One seal, 12,000 a year, for the place where the signal lead enters a servo motor's encoder cover: IP65, oil mist, warm.

Datum: midway between two screws at y ±12.5, on the cover's flat face; z outward.

- Cap above: its rim is 1.2 mm off the face. Outline: 12 wide at x −11.5, spreading at 50° to the x axis to 28 wide, then 24 wide at x 6; corners 2.5. Behind x −4 its feet start at y ±12.5. Screw sleeves are 4 across.
- Lead: 6.5 thick, axis at z 4.25. It leaves the slanted wall at (−8.9, 9.1), heading 140° from x. The cap's notch there is an arch of radius 4.15, 2.2 deep. From 3.4 to 7.4 inward lies an 8 mm ferrule.
- Opening in the cover: corners (−4.5, ±6.75) and (−0.25, ±2.5), grown by 3.25; raw metal edge. The cover's wall is curved inside: 3.8 thick here at y 0, 5 at y ±10. Fifteen thin wires and their plug, 16.2 × 3.4, pass it.

Three jobs meet here: sealing the cap, sealing the lead, and keeping wires off a metal edge. One moulded piece does all three, with no joints between seals to leak. NBR stands oil, and pressing it in a shut mould suits thick and thin sections together.

The gasket follows the cap's outline at 1.5 mm, so the cap squeezes it by 20%. It is cut back at the feet, which must reach metal, and notched for the sleeves.

The collar is an arch of radius 4.3 mm, 0.15 mm larger than the cap's notch. Its bore is 6.2 mm on a 6.5 mm lead, so it grips inside and out. Just inward, the ferrule dips to 0.25 mm above the face, so the gasket has a 6.5 mm wide gap under it.

A bush 5.5 mm long lines the whole opening. Its 0.8 mm wall leaves a passage 18.4 mm wide, enough for the plug's 16.2 mm. At the opening's ends the metal is 5 mm thick, so a 4 mm bush, long enough for the middle, would stop 1 mm short there and leave a raw edge that the wires can rub on. This one reaches 0.5 mm past the metal at the ends, and 1.7 mm in the middle.

The model, in CadQuery:

```python
"""Feedback grommet. The cap's gasket, with the collar that seals the lead, and a bush that lines the cover's opening."""

import math
import cadquery as cq

SIDE = 86
LEAD_IN = 0.5
OPENING_CORNERS = ((-4.5, 6.75), (-0.25, 2.5))
OPENING_R = 3.25
LEAD = 6.5
GASKET_T = 1.5
LEAD_GRIP = 0.3
FEEDBACK_BUSH_L = 5.5  # past the cover's wall, which is 5 thick at the opening's ends
BUSH_WALL = 0.8
LIMITER_HOLE = 4.1
FOOT_GAP = 0.3
EAR_R = 4
CAP_SCREW_Y = 12.5
ARCH_R, ARCH_DRAFT = 4.3, 3
FERRULE_L = 4
COLLAR_DEPTH = 2.2
ANCHOR_RIB_T = 1.2
FERRULE_DEPTH = COLLAR_DEPTH + ANCHOR_RIB_T
JACKET_DEPTH = FERRULE_DEPTH + FERRULE_L
FEEDBACK_CAP_R = 2.5
FEEDBACK_FRONT, FEEDBACK_FRONT_W, FEEDBACK_BACK, FEEDBACK_BACK_W, FEEDBACK_W, FEEDBACK_SLANT = -11.5, 12, 6, 24, 28, 40
FEEDBACK_LEAD_Z = 4.25
FEEDBACK_EXIT = 4


def polar(radius, angle):
    return radius * math.cos(math.radians(angle)), radius * math.sin(math.radians(angle))


def lean(height, angle):
    """How far a face drafted by that angle moves over a height."""
    return height * math.tan(math.radians(angle))


def cover_opening(wall=0):
    """The way for the feedback wires and their plug, about the screws of the cap; with a wall, the inside of its bush."""
    corners = [(x, -y) for x, y in OPENING_CORNERS] + list(reversed(OPENING_CORNERS))
    return cq.Workplane("XY").polyline(corners).close().offset2D(OPENING_R - wall)


CAP_SCREWS = [(0, -CAP_SCREW_Y), (0, CAP_SCREW_Y)]
SLANT_WAY = cq.Vector(*polar(1, 90 - FEEDBACK_SLANT), 0)
FEEDBACK_EXIT_PLANE = cq.Plane(
    origin=cq.Vector(FEEDBACK_FRONT, FEEDBACK_FRONT_W / 2, 0) + SLANT_WAY * FEEDBACK_EXIT,
    xDir=SLANT_WAY * -1,
    normal=cq.Vector(*polar(1, 180 - FEEDBACK_SLANT), 0),
)


def feedback_outline():
    shoulder = FEEDBACK_FRONT + lean((FEEDBACK_W - FEEDBACK_FRONT_W) / 2, FEEDBACK_SLANT)
    half = [(FEEDBACK_BACK, FEEDBACK_BACK_W / 2), (shoulder, FEEDBACK_W / 2), (FEEDBACK_FRONT, FEEDBACK_FRONT_W / 2)]
    return half + [(x, -y) for x, y in reversed(half)]


def along_lead(outlet):
    """In a cap's plan, with x from its outside inward along the lead."""
    return cq.Plane(origin=outlet.origin, xDir=outlet.zDir * -1, normal=(0, 0, 1))


def arch(outlet, radius, centre, inward, outward):
    """The round-topped block that holds a lead, or a notch for it."""
    touch = polar(radius, ARCH_DRAFT)
    foot = touch[0] + lean(centre + touch[1], ARCH_DRAFT)
    return (
        cq.Workplane(outlet)
        .workplane(offset=-inward)
        .moveTo(-touch[0], centre + touch[1])
        .lineTo(-foot, 0)
        .lineTo(foot, 0)
        .lineTo(touch[0], centre + touch[1])
        .threePointArc((0, centre + radius), (-touch[0], centre + touch[1]))
        .close()
        .extrude(inward + outward)
    )


def lead_bore(outlet, centre, outward):
    return (
        cq.Workplane(outlet)
        .workplane(offset=-COLLAR_DEPTH)
        .center(0, centre)
        .circle((LEAD - LEAD_GRIP) / 2)
        .extrude(COLLAR_DEPTH + outward)
    )


def gasket(outline):
    """Under a cap's rim, clear of its feet and sleeves."""
    foot_y = CAP_SCREW_Y + EAR_R - FOOT_GAP
    feet = (
        cq.Workplane("XY")
        .pushPoints([(-EAR_R - FOOT_GAP, -foot_y), (-EAR_R - FOOT_GAP, foot_y)])
        .box(SIDE, 2 * EAR_R, GASKET_T, centered=(False, True, False))
    )
    sleeves = cq.Workplane("XY").pushPoints(CAP_SCREWS).circle(LIMITER_HOLE / 2).extrude(GASKET_T)
    return (
        cq.Workplane("XY")
        .polyline(outline)
        .close()
        .extrude(GASKET_T)
        .edges("|Z")
        .fillet(FEEDBACK_CAP_R)
        .cut(feet)
        .cut(sleeves)
    )


bush = cover_opening().extrude(-FEEDBACK_BUSH_L)
passage = cover_opening(BUSH_WALL).extrude(FEEDBACK_BUSH_L, both=True)
collar = arch(FEEDBACK_EXIT_PLANE, ARCH_R, FEEDBACK_LEAD_Z, COLLAR_DEPTH, LEAD_IN)
bore = lead_bore(FEEDBACK_EXIT_PLANE, FEEDBACK_LEAD_Z, LEAD_IN)

# room for the ferrule
ferrule_room = (
    cq.Workplane(along_lead(FEEDBACK_EXIT_PLANE))
    .center(COLLAR_DEPTH, 0)
    .box(JACKET_DEPTH - COLLAR_DEPTH, LEAD, GASKET_T, centered=(False, True, False))
)

result = (
    gasket(feedback_outline())
    .cut(ferrule_room)
    .union(bush)
    .cut(passage)
    .union(collar)
    .cut(bore)
)
```
